A 6 mm encoder lead leaves a servo motor's cap straight upward. This part keeps water out and protects the wires at the hole. Heights are from the flat seat on the cap, centred on the hole.

- Cap: hole 6.5 mm in a wall nearly 5 mm thick, with a metal edge inside.
- Cover: rim 10.6 × 19.6 mm, stopping 1.2 mm above the seat on two 4 mm round stops, 13.6 mm apart. Its room is 8.2 mm wide, with its roof at 5.3 mm.
- Lead: a ferrule 7.8 mm across and 2.2 mm long is crimped on the jacket and bears on the cover's roof. Below the jacket's end, seven 0.9 mm wires go on in a bundle 2.9 mm across.
- IP65, occasional tugs on the lead, oil mist; 20,000 a year.

The ferrule already has to stop under the cover's roof, so it can also press the seal. That makes one NBR moulding enough for gasket, cable bush and wire guard.

- The flange is 1.5 mm thick and squeezed to 1.2 mm, 20%. Two holes clear the cover's stops, which limit the squeeze.
- The bush stands 3.7 mm high, but the ferrule's underside is at 5.3 − 2.2 = 3.1 mm. Closing the cover shortens it by 0.6 mm and makes it bulge inward on the cable.
- Its 8.4 mm foot fills the 8.2 mm width of the room, so the cover's walls hold the rubber on two sides.
- A tapered collar lines the hole in the cap for 5 mm, covering the metal edge inside. Its 4.4 mm bore passes the wires but stops the 6 mm jacket, which sets the lead's depth. The 6 mm bore stops 1 mm above the gasket's underside, and only the 4.4 mm bore goes on through that floor, which carries the collar. If the 6 mm bore ran down to the underside, the collar would hang on a ring of rubber only (6.5 − 6) / 2 = 0.25 mm wide, which can tear in demoulding or when the jacket is pushed home, and bare the metal edge. The lead's designer is asked to have the ferrule crimped 3.1 − 1 = 2.1 mm from the jacket's end.
- It is press-moulded and parted on the underside of the gasket.

The part in FreeCAD (millimetres):

```python
"""Encoder seal. Gasket and cable bush in one; the cover presses the lead's ferrule on the bush, which squeezes it on the cable."""

import FreeCAD as App
import Part
from FreeCAD import Vector
from math import radians, tan

DRAFT = 1
OUTLET_L = 10.6
OUTLET_W = 19.6
OUTLET_H = 6.9
OUTLET_WALL = 1.2
OUTLET_SCREW_SPAN = 13.6
SIGNAL_CABLE = 6
OUTLET_GASKET_T = 1.5
SIGNAL_FERRULE = (5.7, 7.8, 2.2)


def lean(height, angle=DRAFT):
    """How far a drafted wall leans over its height."""
    return abs(height) * tan(radians(angle))


CAP_CABLE_HOLE = SIGNAL_CABLE + 0.5
OUTLET_SCREWS = [(0, side * OUTLET_SCREW_SPAN / 2) for side in (1, -1)]
OUTLET_STOP_D = 4
OUTLET_ROOF, OUTLET_SQUEEZE, LINING_BORE, LINING_L, LINING_FLOOR = OUTLET_H - 1.6, 0.6, 4.4, 5, 1

seal = Part.makeBox(OUTLET_L, OUTLET_W, OUTLET_GASKET_T, Vector(-OUTLET_L / 2, -OUTLET_W / 2, 0))
seal = seal.makeFillet(0.6, [e for e in seal.Edges if e.BoundBox.ZLength > OUTLET_GASKET_T / 2])

bush_r = OUTLET_L / 2 - OUTLET_WALL + 0.1
bush_h = OUTLET_ROOF - SIGNAL_FERRULE[2] + OUTLET_SQUEEZE
seal = seal.fuse(Part.makeCone(bush_r, bush_r - lean(bush_h), bush_h))
seal = seal.cut(Part.makeCylinder(SIGNAL_CABLE / 2, bush_h + 2, Vector(0, 0, -1)))

# The jacket ends on a floor, which carries the collar that lines the hole in the cap
collar = Part.makeCone(CAP_CABLE_HOLE / 2 - lean(LINING_L), CAP_CABLE_HOLE / 2, LINING_L, Vector(0, 0, -LINING_L))
collar = collar.fuse(Part.makeCylinder(CAP_CABLE_HOLE / 2, LINING_FLOOR))
collar = collar.cut(Part.makeCylinder(LINING_BORE / 2, LINING_L + LINING_FLOOR + 2, Vector(0, 0, -LINING_L - 1)))
seal = seal.fuse(collar).removeSplitter()

for x, y in OUTLET_SCREWS:
    seal = seal.cut(Part.makeCylinder(OUTLET_STOP_D / 2 + 0.05, OUTLET_GASKET_T + 2, Vector(x, y, -1)))

result = seal
Part.show(result)
```
